The lid on a robot's tilting wrist housing also drives it. A 50 mm steel shaft comes up the tilt axis and ends 3 mm above the housing's face. All its torque, up to 610 N m both ways, has to pass through the lid into the housing.

Datum is the tilt axis. The housing is aluminium. Its face is a rim 12 mm wide, whose outside follows a 71 mm radius round the datum and a 53 mm radius round a second axis 90 mm away, joined by straight lines. Gears run behind it, and their shafts end only 1.5 mm below the face, so nothing may reach inward. Grease is pumped in here through an M6 nipple. The joint must not creep, or the tool loses its place. Coolant splashes the outside. We need 1,500 a year.

Since this lid is part of the drive, it is 15 mm of S355, not a sheet. The laser cuts the outline to match the housing, 214 x 142 mm, and the inside stays flat.

A 50 mm seat, 3 mm deep, centres the shaft. Four M10 screws clamp it, and four 8 mm dowels stop any creep. Alone, each dowel would take 610 / (4 × 0.018) = 8.5 kN, which is 88 MPa on the 12 mm of lid left there. Their holes are reamed through lid and shaft together, so the two stay a pair.

Seven M6 screws hold the rim. At 11 kN each and a friction of 0.1 they carry nearly 700 N m, which covers the 610. Two more 6 mm dowels place the lid. One sits in a hole and the other in a slot, so a small error in their spacing does no harm. A tapped M6 hole takes the nipple.

The model, in CadQuery:

```python
"""Side cover."""

from math import cos, radians, sin, sqrt
import cadquery as cq

CLEARANCE = {6: 6.6, 10: 11}


def polar(radius, angle, centre=(0, 0)):
    return centre[0] + radius * cos(radians(angle)), centre[1] + radius * sin(radians(angle))


def ring(pcd, count, centre=(0, 0), turn=0):
    return [polar(pcd / 2, turn + (k + 0.5) * 360 / count, centre) for k in range(count)]


LEAD_IN = 0.5
SLOT_PLAY = 1
LAY = (2 * (56 + 34) / 2, 0)
SIDE_COVER = 15
CASE_RADIUS, LAY_RADIUS = 71, 53
SIDE_COVER_BOLTS = [polar(65, a) for a in (78, 145, 215, 282)] + [polar(47, a, LAY) for a in (-78, 0, 78)]
SIDE_PINS = [polar(65, a) for a in (110, 250)]  # they place the cover; its seven screws hold 700 N m at a friction of 0.1
SIDE_PIN, SIDE_PIN_DEPTH = 6, 9
SIDE_PORT = (55, -32)  # grease
CROSS_SHAFT, CROSS_PILOT = 50, 3
CROSS_BOLTS, CROSS_PINS, CROSS_PIN = ring(32, 4), ring(36, 4, turn=45), 8

# two round ends joined by their common tangents
c = (CASE_RADIUS - LAY_RADIUS) / LAY[0]
s = sqrt(1 - c**2)
cover = (
    cq.Workplane("XY")
    .moveTo(CASE_RADIUS * c, CASE_RADIUS * s)
    .threePointArc((-CASE_RADIUS, 0), (CASE_RADIUS * c, -CASE_RADIUS * s))
    .lineTo(LAY[0] + LAY_RADIUS * c, -LAY_RADIUS * s)
    .threePointArc((LAY[0] + LAY_RADIUS, 0), (LAY[0] + LAY_RADIUS * c, LAY_RADIUS * s))
    .close()
    .extrude(SIDE_COVER)
)

# seat for the cross shaft, with a lead-in at its mouth
r = CROSS_SHAFT / 2
seat = (
    cq.Workplane("XZ")
    .polyline([(0, 0), (r + LEAD_IN, 0), (r, LEAD_IN), (r, CROSS_PILOT), (0, CROSS_PILOT)])
    .close()
    .revolve(360, (0, 0), (0, 1))
)

# a reamed hole for the first dowel, and a slot that points at it for the second
core, drilled = SIDE_PIN / 2, SIDE_PIN_DEPTH + 1
pin_hole = (
    cq.Workplane("XZ")
    .polyline([(0, 0), (core, 0), (core, drilled), (0, drilled + 0.6 * core)])
    .close()
    .revolve(360, (0, 0), (0, 1))
    .translate((*SIDE_PINS[0], 0))
)
pin_slot = (
    cq.Workplane("XY")
    .pushPoints(SIDE_PINS[1:])
    .slot2D(SIDE_PIN + 2 * SLOT_PLAY, SIDE_PIN, 90)
    .extrude(SIDE_PIN_DEPTH)
)

result = (
    cover.cut(seat)
    .cut(pin_hole)
    .cut(pin_slot)
    .faces(">Z")
    .workplane(origin=(0, 0, 0))
    .pushPoints(SIDE_COVER_BOLTS)
    .hole(CLEARANCE[6])
    .pushPoints(CROSS_BOLTS)
    .hole(CLEARANCE[10])
    .pushPoints(CROSS_PINS)
    .hole(CROSS_PIN)
    .pushPoints([SIDE_PORT])
    .hole(6)
)
```
